The encoder and the cable entries of a servo motor need a stiff enclosure, 1,200 times a year. Its open end, the datum, lies on a 57.2 mm square plate with a round pad 50.2 mm across and 1.5 mm high, and with M4 threads 6.4 mm deep on a 47.14 mm square. The encoder is 31.7 mm across, has feet out to 24.3 mm from the axis, and reaches 27.4 mm behind the datum. Behind it, spare cable of two leads must fold into at least 20 mm of depth. The leads enter on one side through two PG9 glands, each with a 15.2 mm thread 8 mm long and a hexagon 20.6 mm over its rounded corners. Overall room is 65 mm square and 70 mm deep. The air is dry, but the leads get pulled.

A deep box is an obvious casting, but 1,200 a year carry a die-casting tool poorly. The cover is milled from 6061-T6 bar and left bare.

It is 57.2 mm square and 53.1 mm long, with 3.4 mm walls and a 3.2 mm floor. That leaves 22.5 mm behind the encoder for the cable. The 50.4 mm room fits over the pad with 0.1 mm a side. Its corners are cut off to leave metal for the screws, and rounded at 10 mm so that a stout cutter can reach the bottom.

The glands sit 15 mm from the rear, where their threads pass 3.1 mm behind the encoder. At 24.4 mm apart, their hexagons clear each other by 3.8 mm. Where the wall is thinnest it holds only 2.2 turns of their thread, a limit on how hard they may be tightened.

Screw heads are sunk 8.2 mm, so that stock 50 mm screws reach 5.1 mm into the plate.

The model, in OpenSCAD:

```openscad
// Cover. z = 0 is its open end.

$fn = 96;

FRAME = 57.2;
CORNER_R = 3.5;
EDGE = 0.4;
SMALL_EDGE = 0.3;
COVER_L = 53.1;
MOUNT_PITCH = 47.14;
M4_CLEAR = 4.5;
M4_SEAT_D = 7.5;
COVER_SEAT_H = 8.2;
ROOM = 50.4;
ROOM_DIAGONAL = 56.6;
ROOM_R = 10;
COVER_FLOOR = 3.2;
SEAM = 0.2;
GLAND_PITCH = 24.4;
GLAND_FROM_REAR = 15;
GLAND_D = 15.2;
eps = 0.01;

function corners(x_pitch, y_pitch) =
    [for (s = [[1, 1], [-1, 1], [-1, -1], [1, -1]]) [s[0] * x_pitch / 2, s[1] * y_pitch / 2]];

MOUNTS = corners(MOUNT_PITCH, MOUNT_PITCH);
GLANDS = [GLAND_PITCH / 2, -GLAND_PITCH / 2];  // power, feedback

// centres of the room's eight corner arcs
ROOM_A = ROOM - 2 * ROOM_R;
ROOM_B = (ROOM_DIAGONAL - 2 * ROOM_R) * sqrt(2) - ROOM_A;
ROOM_CORNERS = concat(corners(ROOM_A, ROOM_B), corners(ROOM_B, ROOM_A));

module body() {
    hull()
        for (p = corners(FRAME - 2 * CORNER_R, FRAME - 2 * CORNER_R))
            translate(p) {
                cylinder(h = COVER_L, r = CORNER_R - EDGE);
                cylinder(h = SEAM, r1 = CORNER_R - SEAM, r2 = CORNER_R);
                translate([0, 0, SEAM])
                    cylinder(h = COVER_L - EDGE - SEAM, r = CORNER_R);
            }
}

// octagonal room with corner radius r1 at the bottom and r2 at the top
module room(h, r1, r2) {
    hull()
        for (p = ROOM_CORNERS)
            translate(p)
                cylinder(h = h, r1 = r1, r2 = r2);
}

// goes down from z = 0
module mount_hole() {
    translate([0, 0, -COVER_L - eps])
        cylinder(h = COVER_L + 2 * eps, d = M4_CLEAR);
    translate([0, 0, -COVER_SEAT_H])
        cylinder(h = COVER_SEAT_H + eps, d = M4_SEAT_D);
}

// goes up from z = 0, countersunk at its start
module gland_hole() {
    translate([0, 0, -eps]) {
        cylinder(h = FRAME / 4 + eps, d = GLAND_D);
        cylinder(h = SMALL_EDGE + eps, r1 = GLAND_D / 2 + SMALL_EDGE + eps, r2 = GLAND_D / 2);
    }
}

difference() {
    body();

    translate([0, 0, -eps]) {
        room(COVER_L - COVER_FLOOR + eps, ROOM_R, ROOM_R);
        room(EDGE + eps, ROOM_R + EDGE + eps, ROOM_R);
    }

    for (p = MOUNTS)
        translate([p[0], p[1], COVER_L])
            mount_hole();

    for (x = GLANDS)  // PG9
        translate([x, FRAME / 2, COVER_L - GLAND_FROM_REAR])
            rotate([90, 0, 0])
                gland_hole();
}
```
